Side wall, closed version, for a control cabinet on a robot's plinth. Datum: the wall's outer face, the plinth's top, and the middle of the cabinet's depth.

The plinth has M6 threads 18 mm inward from that face, 190 mm before and behind the middle. A drawer slide lies against the inside, 95 mm up, with M4 threads 150 mm before and behind the middle. The drawer weighs about 20 kg on two slides; fully open, its weight acts 510 mm ahead of the middle. The cabinet's folded shell is welded to the inside: front panel 240 mm ahead of the middle, roof 690 mm up, back wall 265 mm behind. The drawer's handle stands 40 mm out from the front panel and should be shielded from knocks. Signal posts on the roof begin 27 mm inward from the face.

People brush past the edges. Sixty a year.

The wall is laser cut from 1.9 mm DC01 and bent twice. It is 560 mm deep, so its front edge comes level with the handle, and 705 mm high, 15 mm above the roof.

The lower flange is 32 mm wide and lies on the plinth, with two 6.6 mm holes for the M6 screws. The upper flange is 18 mm wide. It stiffens the free edge, turns a fold rather than a cut edge toward people, and stays 9 mm clear of the signal posts.

The front and rear edges and the ends of both flanges have no fold, and people brush past them too. The upper flange's long inner edge meets the fingers of a hand laid over the wall's top. Left as the laser cuts them, all these would be sharp, so both corners of each are broken by 0.3 mm, all along, before the wall is painted.

Four-and-a-half millimetre holes take the slide's screws from outside. With the drawer open, each side carries 98 N at 510 mm, so the front one of two screws, 300 mm apart, sees 49 + 98 x 0.51 / 0.3 = 216 N. That is little for M4 in this sheet.

All holes lie evenly about the middle, so the wall has no front or back and would serve on either side of the cabinet.

The part in FreeCAD (millimetres):

```python
"""Cheek, without a hatch. It is drawn as the cabinet's left side; for the right side it is turned round.
x = 0 is the middle of the cabinet's width, with the outer face at x = -182; y = 0 is the middle of its depth, with the front toward -y; z = 0 is the floor, with the plinth's top at z = 195."""

import FreeCAD as App
import Part
from FreeCAD import Vector

CLEAR = {3: 3.4, 4: 4.5, 5: 5.5, 6: 6.6, 8: 9, 10: 11, 12: 13.5}
PLINTH_H = 195
SHEET, SHEET_R = 1.9, 2.5
EDGE_BREAK = 0.3  # chamfer along the cut edges that a hand meets, made before painting
CABINET_W = 364
CABINET_Y0 = -1190
CABINET_Y1 = -630
CHEEK_Z = 900
CABINET_SCREWS = [(x, y) for x in (-164, 164) for y in (CABINET_Y0 + 90, CABINET_Y1 - 90)]
SLIDE_Z = 290
SLIDE_Y = (CABINET_Y0 + CABINET_Y1) / 2
SLIDE_SCREWS = (-150, 150)


def long_edges(shape, x):
    """The edges that run from front to rear at x."""
    return [e for e in shape.Edges if abs(e.CenterOfMass.y) < 0.01 and abs(e.CenterOfMass.x - x) < 0.01]


x, depth = -CABINET_W / 2, CABINET_Y1 - CABINET_Y0
section = [
    (x + 32, PLINTH_H),
    (x, PLINTH_H),
    (x, CHEEK_Z),
    (x + 18, CHEEK_Z),
    (x + 18, CHEEK_Z - SHEET),
    (x + SHEET, CHEEK_Z - SHEET),
    (x + SHEET, PLINTH_H + SHEET),
    (x + 32, PLINTH_H + SHEET),
]
wire = Part.makePolygon([Vector(u, -depth / 2, v) for u, v in section + section[:1]])
cheek = Part.Face(wire).extrude(Vector(0, depth, 0))
cheek = cheek.makeFillet(SHEET_R, long_edges(cheek, x + SHEET))  # inside of the bends
cheek = cheek.makeFillet(SHEET_R + SHEET, long_edges(cheek, x))  # outside of the bends

ends = [e for e in cheek.Edges if abs(e.CenterOfMass.y) > depth / 2 - 0.01]  # all round the front and rear edges
lip = long_edges(cheek, x + 18)  # the upper flange's long inner edge
cheek = cheek.makeChamfer(EDGE_BREAK, ends + lip)

holes = [Part.makeCylinder(CLEAR[6] / 2, SHEET, Vector(a, b - SLIDE_Y, PLINTH_H)) for a, b in CABINET_SCREWS if a < 0]
holes += [Part.makeCylinder(CLEAR[4] / 2, SHEET, Vector(x, y, SLIDE_Z), Vector(1, 0, 0)) for y in SLIDE_SCREWS]

result = cheek.cut(holes)
Part.show(result)
```
